- Holds the pinion and the differential of a drive axle in line, and closes the front of its oil-filled housing.
- Datum: the crown wheel's axis; distances run forward from it.
- Seats at 48.5 mm on a flange 284 mm across: ten M10 on a 262 mm circle, which must not leak, and two 8 mm dowels on the same circle, level with the axle.
- Two bearing pedestals stand on the same plane, centred 88 mm left and right. Each has M14 screws 45 mm and 6 mm dowels 25 mm above and below the axis.
- Between them turns a crown wheel of 98 mm radius. The heads of its bolts sweep a circle of 89 mm radius and reach 69.4 mm to the left of the pinion's axis.
- Two 30206 pinion bearings, 62 mm outside; the backs of their outer rings rest at 119.25 and 160 mm. A 40 x 62 x 7 seal ends at 188 mm.
- Tooth load up to 20 kN, both ways.
- 150 a year.

Pinion and crown wheel keep their mesh only if one stiff piece holds both, so the pedestals stand on this casting and not on the housing. It is grey iron, sand-cast round one core.

The core leaves a room 108 mm in radius at the mouth for the crown wheel, but cuts it off about 74 mm to each side. The iron left beyond forms two solid shelves, deep enough for M14 threads 27 mm long. A dome carries the load from the flange to the nose, and six ribs about 9 mm thick stiffen it against the pinion's side load.

The nose is 80 mm across, which leaves 9 mm round the bearings. Between their seats the bore narrows to 54 mm, giving each outer ring a 4 mm shoulder. The same 62 mm bore runs on to the end and takes the seal.

The flange is 12 mm thick. Its bolt holes are 10.5 mm, close enough for bonded seals under the heads.

The model, in CadQuery:

```python
"""Pinion carrier. z = 0 is the flange's seat, 48.5 mm ahead of the crown wheel's axis; z points forward to the nose, y up."""

import math
import cadquery as cq

TIGHT = 0.02
RUN = 0.1
PINION_BEARING = (30, 62, 17.25, 16, 14, 7.5, 16, 13.9)  # 30206
CASE_BEARING = (40, 68, 19, 19, 14.5, 6.6, 22, 13.9)  # 32008
SHIM_T = 1
SEALED_HOLE = 10.5
FACE_Y = 48
FACE_R = 142
FACE_BOLTS = 10
FACE_BOLT_R = 131
GASKET_T = 0.5
FACE_DOWEL, PEDESTAL_DOWEL = (8, 16), (6, 20)
CARRIER_Y, CARRIER_T, NOSE_R, NOSE_BORE, CARRIER_RIBS, RIB_T, SHELF_X = FACE_Y + GASKET_T, 12, 40, 54, 6, 8, 74
DOME_OUT, DOME_IN = ((117, 12), (110, 44), (62, 67)), ((108, 0), (101, 38), (58, 56))
PINION_BACK = 102
TAIL_CUP = 160
NOSE_END = 188
CASE_SHOULDER = 76
PEDESTAL_T = 32
PEDESTAL_LIP = 8
PEDESTAL_BOLT = 45
PEDESTAL_PIN = 25
PEDESTAL_SCREW = (14, 100)
METRIC = {8: (13, 5.3, 6.8, 9.2, 9, 1.25), 10: (16, 6.4, 8.4, 11.4, 11, 1.5), 12: (18, 7.5, 10.8, 14.4, 13.5, 1.75), 14: (21, 8.8, 12.8, 16, 15.5, 2), 20: (30, 12.5, 18, 24, 22, 2.5)}
PEDESTAL_THREAD = 27
SIDES = (-1, 1)
HEAD_CUP = PINION_BACK + PINION_BEARING[2]
CASE_CUP = CASE_SHOULDER + CASE_BEARING[2]
PEDESTAL_X = CASE_CUP + SHIM_T + PEDESTAL_LIP - PEDESTAL_T / 2


def polar(r, degrees):
    return r * math.cos(math.radians(degrees)), r * math.sin(math.radians(degrees))


def circle_of(r, count, start=0):
    return [polar(r, start + 360 * k / count) for k in range(count)]


def grid(width, height):
    return [(u * width / 2, v * height / 2) for u in SIDES for v in SIDES]


FACE_HOLES = circle_of(FACE_BOLT_R, FACE_BOLTS, 180 / FACE_BOLTS)
FACE_PINS = circle_of(FACE_BOLT_R, 2)
PEDESTAL_HOLES, PEDESTAL_PINS = grid(2 * PEDESTAL_X, 2 * PEDESTAL_BOLT), grid(2 * PEDESTAL_X, 2 * PEDESTAL_PIN)


def outline(corners):
    """A closed outline through (u, v) corners; a third number rounds that corner."""
    points = [c[:2] for c in corners]
    sketch = cq.Sketch().polygon([*points, points[0]])
    for u, v, *radius in corners:
        if radius:
            sketch = sketch.reset().vertices(cq.selectors.NearestToPointSelector((u, v, 0))).fillet(radius[0])
    return sketch.reset()


def turned(corners):
    """A round piece about the z axis, from (radius, z) corners."""
    return cq.Workplane("XZ").placeSketch(outline(corners)).revolve(360, (0, 0, 0), (0, 1, 0))


def drill_point(d, depth):
    """A blind hole from z = 0 upward, with the drill's point."""
    return turned([(0, 0), (d / 2, 0), (d / 2, depth), (0, depth + 0.3 * d)])


def tapped(d, depth):
    """A blind tapped hole from z = 0 upward; the core hole goes three pitches further."""
    pitch = METRIC[d][5]
    return cq.Workplane("XY").circle(d / 2).extrude(depth).union(drill_point(d - pitch, depth + 3 * pitch))


def placed(tool, points):
    return cq.Workplane("XY").pushPoints(points).eachpoint(lambda loc: tool.val().moved(loc))


NOSE_Z = NOSE_END - CARRIER_Y


def carrier_skin():
    (foot_r, foot_z), shoulder, (top_r, top_z) = DOME_OUT
    flange = [(FACE_R, 0), (FACE_R, CARRIER_T), (foot_r, foot_z), (foot_r, foot_z + 3)]
    rib = outline([(0, foot_z), (foot_r - 8, foot_z), (foot_r - 9, shoulder[1] - 4, 10), (NOSE_R - 3, NOSE_Z - 12), (0, NOSE_Z - 12)])
    taper = outline([(-RIB_T / 2 - 2, 0), (RIB_T / 2 + 2, 0), (RIB_T / 2 - 1, NOSE_Z), (1 - RIB_T / 2, NOSE_Z)])
    skin = turned([(0, 0), *flange, (*shoulder, 24), (top_r, top_z, 30), (NOSE_R + 2, top_z + 5, 6), (NOSE_R, NOSE_Z), (0, NOSE_Z)])
    blade = (
        cq.Workplane("XZ").placeSketch(rib).extrude(RIB_T, both=True)
        .intersect(cq.Workplane("YZ").placeSketch(taper).extrude(FACE_R))
    )
    for k in range(CARRIER_RIBS):
        skin = skin.union(blade.rotate((0, 0, 0), (0, 0, 1), 360 * k / CARRIER_RIBS))
    return skin


def carrier_room():
    """Room for the crown wheel, between the two shelves that carry the pedestals."""
    (foot_r, _), shoulder, (top_r, top_z) = DOME_IN
    shelves = outline([(-SHELF_X - 1, -20), (SHELF_X + 1, -20), (SHELF_X - 2, 70), (2 - SHELF_X, 70)])
    return (
        turned([(0, -20), (foot_r + 3, -20), (foot_r, 0), (*shoulder, 20), (top_r, top_z, 20), (0, top_z)])
        .intersect(cq.Workplane("XZ").placeSketch(shelves).extrude(FACE_R, both=True))
    )


def nose_bore():
    """The pinion's two bearing seats, from the nose inward."""
    r, waist = (PINION_BEARING[1] - TIGHT) / 2, NOSE_BORE / 2
    return [(r + 0.5, NOSE_Z), (r, NOSE_Z - 0.5), (r, TAIL_CUP - CARRIER_Y), (waist, TAIL_CUP - CARRIER_Y), (waist, HEAD_CUP - CARRIER_Y), (r, HEAD_CUP - CARRIER_Y), (r, DOME_IN[2][1] + 0.5), (r + 0.5, DOME_IN[2][1])]


carrier = (
    carrier_skin()
    .cut(carrier_room())
    .cut(turned([(0, DOME_IN[2][1]), *reversed(nose_bore()), (0, NOSE_Z)]))
    .cut(cq.Workplane("XY").pushPoints(FACE_HOLES).circle(SEALED_HOLE / 2).extrude(CARRIER_T))
    .cut(cq.Workplane("XY").pushPoints(FACE_PINS).circle((FACE_DOWEL[0] + RUN) / 2).extrude(CARRIER_T))
    .cut(placed(tapped(PEDESTAL_SCREW[0], PEDESTAL_THREAD), PEDESTAL_HOLES))
    .cut(placed(drill_point(PEDESTAL_DOWEL[0], PEDESTAL_DOWEL[1] / 2 + 0.5), PEDESTAL_PINS))
)

result = carrier
```
